A robot's waist motor drives a hollow reducer through one pair of spur gears, and this is the larger wheel, 300 a year. It sits on the reducer's input sleeve, whose end face is the datum: 104 mm across, with a spigot of 77.94 mm standing 5 mm high, six M6 threads on a 92 mm circle, and a 70 mm cable tube through the middle. The pinion has 26 teeth of module 2 at 20°, stands 130 mm off the axis and covers the heights from -2 to 22 mm; the wheel takes up to 180 N m at about 740 rpm, in grease, in a pocket of 131 mm radius that ends 28 mm above the datum.

The centre distance fixes the teeth: 2 × 130 / 2 - 26 = 104. Peak tooth force is 180 / 0.104 = 1.73 kN. On a 20 mm face that is about 95 MPa of bending, which is mild, but roughly 690 MPa of contact pressure, so the flanks need hardening. 16MnCr5 is hobbed soft and then case-hardened. The 20 mm face lies inside the pinion's 24 mm, so small errors of height don't matter.

The middle is turned down to a 12 mm web inside a 180 mm recess. The M6 heads stand 6 mm high on it and stay 2 mm below the rim. Six screws at about 15 kN each hold 6 × 15,000 × 0.1 × 0.046 = 414 N m by friction, so no key is needed. The 78 mm bore centres on the spigot and clears the cable tube. Each tooth is 0.12 mm thin, for backlash.

The part in build123d (millimetres):

```python
"""Centre gear."""

from dataclasses import dataclass
from math import acos, cos, degrees, radians, sin, tan
from build123d import *

def polar(radius, angle, about=(0, 0)):
    return about[0] + radius * cos(radians(angle)), about[1] + radius * sin(radians(angle))


def circle_of(diameter, count, start=0):
    return [polar(diameter / 2, start + 360 * k / count) for k in range(count)]


def oblong(x0, x1, y0, y1, radius=0):
    return [(x0, y0, radius), (x1, y0, radius), (x1, y1, radius), (x0, y1, radius)]


LEAD = 0.8
CLEAR = {3: 3.4, 4: 4.5, 5: 5.5, 6: 6.6, 8: 9, 10: 11, 12: 13.5, 16: 17.5, 20: 22}
COUNTERBORE = {5: 9.5, 6: 11, 8: 15, 10: 18, 12: 20, 16: 26}
MODULE = 2
GEAR_TEETH = 104
BACKLASH = 0.12
GEAR_WIDTH = 20
GEAR_WEB = 12
GEAR_BORE = 78
GEAR_SCREWS = circle_of(92, 6)


def seat(x, y, z, way=1):
    """A face square to Z that looks along +Z or -Z."""
    return Plane((x, y, z), (1, 0, 0), (0, 0, way))


def rounded(points, plane=Plane.XY):
    """A face through corners (x, y) or (x, y, radius)."""
    corners = [(Vector(p[0], p[1]), p[2] if len(p) > 2 else 0) for p in points]
    bends = []
    for k, (here, radius) in enumerate(corners):
        back, ahead = (corners[k - 1][0] - here).normalized(), (corners[(k + 1) % len(corners)][0] - here).normalized()
        half = acos(max(-1, min(1, back.dot(ahead)))) / 2
        middle = here + (back + ahead).normalized() * (radius / sin(half) - radius) if radius else None
        bends.append((here + back * (radius / tan(half)), middle, here + ahead * (radius / tan(half))))
    edges = []
    for (start, middle, end), following in zip(bends, bends[1:] + bends[:1]):
        edges += [Edge.make_three_point_arc(start, middle, end)] if middle is not None else []
        edges.append(Edge.make_line(end, following[0]))
    face = Face(Wire(edges))
    return plane.from_local_coords(face if face.normal_at().Z > 0 else -face)


def turned(profile, at=Plane.XY):
    """A half section (radius, height) turned about Z."""
    with BuildPart() as part:
        revolve(rounded(profile, Plane.XZ), Axis.Z)
    return part.part.moved(at.location)


def ring(bore, outer, low, high, at=Plane.XY):
    return turned(oblong(bore / 2, outer / 2, low, high), at)


def stepped(steps, lead=LEAD):
    """The outside of a shaft from (diameter, from, to), rising along Z, with a chamfer on each outer corner."""
    points = []
    for k, (d, low, high) in enumerate(steps):
        below, above = (steps[k - 1][0] if k else 0), (steps[k + 1][0] if k + 1 < len(steps) else 0)
        first, last = (max(0, min(lead, (d - other) / 2 - 0.2)) for other in (below, above))
        points += [(d / 2 - first, low), (d / 2, low + first)] if first else [(d / 2, low)]
        points += [(d / 2, high - last), (d / 2 - last, high)] if last else [(d / 2, high)]
    return points


def bored(steps, lead=LEAD):
    """The inside from (diameter, from, to), rising along Z, with a lead-in at each end."""
    points = [(d / 2, z) for d, low, high in steps for z in (low, high)]
    (r0, z0), (r1, z1) = points[0], points[-1]
    return ([(r0 + lead, z0), (r0, z0 + lead)] if r0 else [points[0]]) + points[1:-1] + ([(r1, z1 - lead), (r1 + lead, z1)] if r1 else [points[-1]])


@dataclass(frozen=True)
class Turned:
    """A lathe piece: its outside and inside, both rising along Z, grooves (root diameter, from, to) in its outside, what is drilled in it, and where its end is threaded."""
    outside: list
    inside: list = None
    grooves: tuple = ()
    features: tuple = ()
    thread: tuple = ()

    def solid(self):
        inside = self.inside or [(0, self.outside[0][1]), (0, self.outside[-1][1])]
        with BuildPart() as part:
            add(turned(self.outside + inside[::-1]))
            for root, low, high in self.grooves:
                add(ring(root, 2 * max(r for r, _ in self.outside) + 2, low, high), mode=Mode.SUBTRACT)
            machine(self.features)
        return part.part


@dataclass(frozen=True)
class Holes:
    """Drilled holes under a face; tapped, reamed or counterbored. above: how far metal may stand over the face."""
    name: str
    at: Plane
    points: list
    d: float
    depth: float
    tap: float = 0
    thread: float = 0
    pitch: float = 0
    counterbore: tuple = ()
    reamed: bool = False
    above: float = 0
    point: float = 140

    def cut(self):
        top = self.above
        profile = [(0, top)]
        if self.counterbore:
            profile += [(self.counterbore[0] / 2, top), (self.counterbore[0] / 2, top := -self.counterbore[1])]
        if self.tap:
            profile += [(self.tap / 2, top), (self.tap / 2, top := -self.thread)]
        profile += [(self.d / 2, top), (self.d / 2, -self.depth), (0, -self.depth - self.d / 2 / tan(radians(self.point / 2)))]
        with Locations(*[self.at.location * Pos(*p) for p in self.points]):
            add(turned(profile), mode=Mode.SUBTRACT)


def clearance(name, at, points, size, depth, sunk=0, **more):
    return Holes(name, at, points, CLEAR[size], depth + 1, counterbore=(COUNTERBORE[size], sunk) if sunk else (), **more)


def machine(features):
    for feature in features:
        feature.cut()


def teeth(count, low, high):
    """A spur gear with a tooth on +X."""
    pitch, angle = MODULE * count / 2, radians(20)
    base, tip, root = pitch * cos(angle), pitch + MODULE, pitch - 1.25 * MODULE
    involute = lambda r: tan(acos(base / r)) - acos(base / r)
    half = lambda r: 90 / count + degrees(involute(pitch) - involute(r) - BACKLASH / 2 / pitch)
    foot = max(root + 0.3 * MODULE, base + 0.01)
    flank = [(r, half(r)) for r in (foot, pitch, tip)]
    floor = (root, half(foot) + degrees(0.25 * MODULE / root))
    edges = []
    for k in range(count):
        at = lambda r, a, side: polar(r, 360 * k / count + side * a)
        edges += [Edge.make_line(at(*floor, -1), at(*flank[0], -1)), Edge.make_three_point_arc(*[at(*p, -1) for p in flank]),
                  Edge.make_three_point_arc(at(*flank[2], -1), at(tip, 0, 1), at(*flank[2], 1)), Edge.make_three_point_arc(*[at(*p, 1) for p in flank[::-1]]),
                  Edge.make_line(at(*flank[0], 1), at(*floor, 1)), Edge.make_line(at(*floor, 1), at(root, 360 / count - floor[1], 1))]
    return Solid.extrude(Face(Wire(edges)).moved(Pos(0, 0, low)), (0, 0, high - low))


GEAR_TIP = MODULE * (GEAR_TEETH + 2)
CENTRE_GEAR = Turned(stepped([(GEAR_TIP, 0, GEAR_WIDTH)], 0.5), bored([(GEAR_BORE, 0, GEAR_WEB), (180, GEAR_WEB, GEAR_WIDTH)]),
                     features=(clearance("screws", seat(0, 0, GEAR_WEB), GEAR_SCREWS, 6, GEAR_WEB),))

with BuildPart() as gear:
    add(CENTRE_GEAR.solid())
    add(ring(0, GEAR_TIP + 2, -1, GEAR_WIDTH + 1) - teeth(GEAR_TEETH, -2, GEAR_WIDTH + 2), mode=Mode.SUBTRACT)

result = gear.part
```
